A 325 kg belt-drive motor on a shredder must shift along two parallel tracks to fit and tension its belt, and then be clamped; this part is the upper half of one track. It lies on a rail 80 mm wide whose top is 100 above the deck, and the motor's feet slide at 145. From the motor's axis in its running place, the rail reaches 305 outward and 265 toward the belt's other pulley, with upright plates across both ends; two M16 T-bolts for an 18 mm slot, with heads 28 square and 10 high, stand 178 to each side and travel 55 inward and 30 outward. Each bolt clamps with up to 70 kN. Dust and wet waste are about, and 160 pieces are needed a year.

The feet must clamp anywhere along 85 mm of travel, so the track has a T-slot along its whole length instead of holes. It is an S235 bar, 80 x 45 and 570 long, welded on its rail. The top, slot and window are milled after that, so that both tracks of a motor lie in one plane in spite of the welding.

The slot is 18 wide at the top and 30 wide below, where the T-heads run in a channel 13 high. The lips are 17 thick. Under a head 28 long, a bolt's pull shears them with 70,000 / (2 x 17 x 28) = 74 MPa. A floor of 15 remains.

Plates close both ends, so the T-bolts can't be slid in from there. They drop in through a window of 42 x 32, centred 30 from the outer end. With the motor fully out, the nearest head is still 32 mm from the window, so a bolt never clamps over it.

The model, in FreeCAD:

```python
"""Motor slide. x runs inward from its outer end, and z = 0 is its top, 145 above the deck."""

import FreeCAD as App
import Part
from FreeCAD import Vector

BRACE = 80  # width of the rail, and of the bar on it
RAIL_INNER = 310
RAIL_OUTER = 880
SLIDE_T = 45
T_SLOT = 18
T_LIP = 17
T_HEAD_W = 30
T_HEAD_H = 13
T_WINDOW = 30
T_WINDOW_SIZE = T_HEAD_W + 12, T_HEAD_W + 2, 5


def block(x, y, z):
    """A box between two values of each coordinate."""
    return Part.makeBox(x[1] - x[0], y[1] - y[0], z[1] - z[0], Vector(x[0], y[0], z[0]))


length = RAIL_OUTER - RAIL_INNER
slide = block((0, length), (-BRACE / 2, BRACE / 2), (-SLIDE_T, 0))
slide = slide.cut(block((0, length), (-T_SLOT / 2, T_SLOT / 2), (-T_LIP, 0)))
slide = slide.cut(block((0, length), (-T_HEAD_W / 2, T_HEAD_W / 2), (-T_LIP - T_HEAD_H, -T_LIP)))

# the T-bolts drop in here
window_l, window_w, window_r = T_WINDOW_SIZE
window = block(
    (T_WINDOW - window_l / 2, T_WINDOW + window_l / 2),
    (-window_w / 2, window_w / 2),
    (-T_LIP - T_HEAD_H, 0),
)
window = window.makeFillet(window_r, [e for e in window.Edges if e.BoundBox.ZLength > T_LIP])
slide = slide.cut(window).removeSplitter()

result = slide
Part.show(result)
```
